The cover closes the rear of a servo motor over its encoder, and comes off for service. It rests on four stops with M3 threads at (±43, -22.8) and (±31.5, 37) mm from the shaft's axis, and presses a sponge seal onto a rim 1 mm below them, whose outer corners are at (±17.8, -47.2), (±20.4, -39.5), (±32, -29.5), (±45.5, -27.8), (±47.3, -23), (±47.3, 17.8), (±39.2, 20), (±35.3, 30.5) and (±35.3, 49.2). The encoder stands up to 4.5 mm above the stops within a radius of 22.3 mm, 2.9 mm out to 23 mm, and at its plug 1.1 mm out to 24 mm; the housing reaches about 110 °C, knocks in handling are likely, and 6,000 covers are needed a year. The motor's 230 V leads pass under the cover, so it has to be earthed, through the bare metal faces of the stops, which are 5.3 mm across.

A flat plate would foul the encoder, so the cover has a round dome in its middle. At 6,000 a year it is a pressing: DC01 steel, 1.5 mm thick, blanked, drawn, trimmed and pierced, then painted against rust. On the underside a 6.5 mm circle round each screw hole is masked from the paint, wider than the 5.3 mm stop and the play of the holes together, so that bare steel lies on the bare stops and earths the cover. Steel of this thickness stays flat between the screws against the soft seal and takes knocks.

The dome is 58.6 mm across at its foot and rises 6.6 mm, which leaves 2.1 mm above the encoder's highest points. Its wall leans at 78 degrees, with a 5.5 mm radius at the top edge, so the draw is shallow and easy on the sheet.

The outline stays about 0.3 mm inside the rim at the sides, so no sharp edge stands out. There is no lip: four 3.4 mm holes alone place the cover. That keeps the tool simple, at the price of a few tenths of a millimetre of shift.

The part in OpenSCAD (millimetres):

```openscad
// Rear cover.

$fn = 192;

FRAME = 98.3;
CLEARANCE_3 = 3.4;
COVER_T = 1.5;
DOME_R = 29.3;
DOME_H = 6.6;
DOME_EDGE_R = 5.5;
DOME_ROOT_R = 1.5;
UPPER_SCREW_X = 31.5;
UPPER_SCREW_Y = 37;
LOWER_SCREW_X = 43;
LOWER_SCREW_Y = -22.8;
eps = 0.01;

// An outline from its right half.
function mirrored(half) = concat(half, [
    for (k = [len(half) - 1 : -1 : 0])
        [-half[k][0], for (i = [1 : len(half[k]) - 1]) half[k][i]]
]);

function unit(v) = v / norm(v);
function xy(c) = [c[0], c[1]];

// Points of the arc that rounds a corner.
function corner_arc(before, corner, after, radius) =
    let (
        back = unit(before - corner),
        ahead = unit(after - corner),
        half_angle = acos(back * ahead) / 2,
        centre = corner + unit(back + ahead) * radius / sin(half_angle),
        start = corner + back * radius / tan(half_angle) - centre,
        from = atan2(start[1], start[0]),
        sweep = sign(cross(ahead, back)) * (180 - 2 * half_angle),
        steps = ceil(abs(sweep) / 360 * $fn)
    )
    [for (i = [0 : steps])
        let (a = from + sweep * i / steps)
        centre + radius * [cos(a), sin(a)]];

// A shape through corners [x, y] or [x, y, radius].
module outline(corners) {
    n = len(corners);
    polygon([
        for (k = [0 : n - 1])
            let (c = corners[k])
            each len(c) > 2
                ? corner_arc(xy(corners[(k + n - 1) % n]), xy(c), xy(corners[(k + 1) % n]), c[2])
                : [c]
    ]);
}

COVER_SCREWS = mirrored([[LOWER_SCREW_X, LOWER_SCREW_Y], [UPPER_SCREW_X, UPPER_SCREW_Y]]);
COVER_OUTLINE = mirrored([
    [17.3, -46.4, 2], [20, -39.2, 3], [31.8, -29.2, 3], [45.3, -27.5, 2], [47, -23, 4],
    [47, 17.5, 2], [39, 19.7, 3], [35, 30.4, 3], [35, 47.4, 2],
]);

// Corners [radius, z, rounding] of the cover's dome, at a depth under its outer face.
function dome_line(under) =
    let (
        wall_angle = 78,
        lean = DOME_H / tan(wall_angle),
        shift = under * tan(wall_angle / 2)
    )
    [
        [DOME_R - shift, COVER_T - under, DOME_ROOT_R + under],
        [DOME_R - lean - shift, COVER_T + DOME_H - under, DOME_EDGE_R - under],
        [0, COVER_T + DOME_H - under],
    ];

function reversed(list) = [for (k = [len(list) - 1 : -1 : 0]) list[k]];

module cover() {
    difference() {
        intersection() {
            rotate_extrude()
                outline(concat(
                    [[FRAME, COVER_T]],
                    dome_line(0),
                    reversed(dome_line(COVER_T)),
                    [[FRAME, 0]]
                ));
            translate([0, 0, -eps])
                linear_extrude(2 * DOME_H)
                    outline(COVER_OUTLINE);
        }
        for (p = COVER_SCREWS)
            translate([p[0], p[1], -eps])
                cylinder(h = COVER_T + 2 * eps, r = CLEARANCE_3 / 2);
    }
}

cover();
```
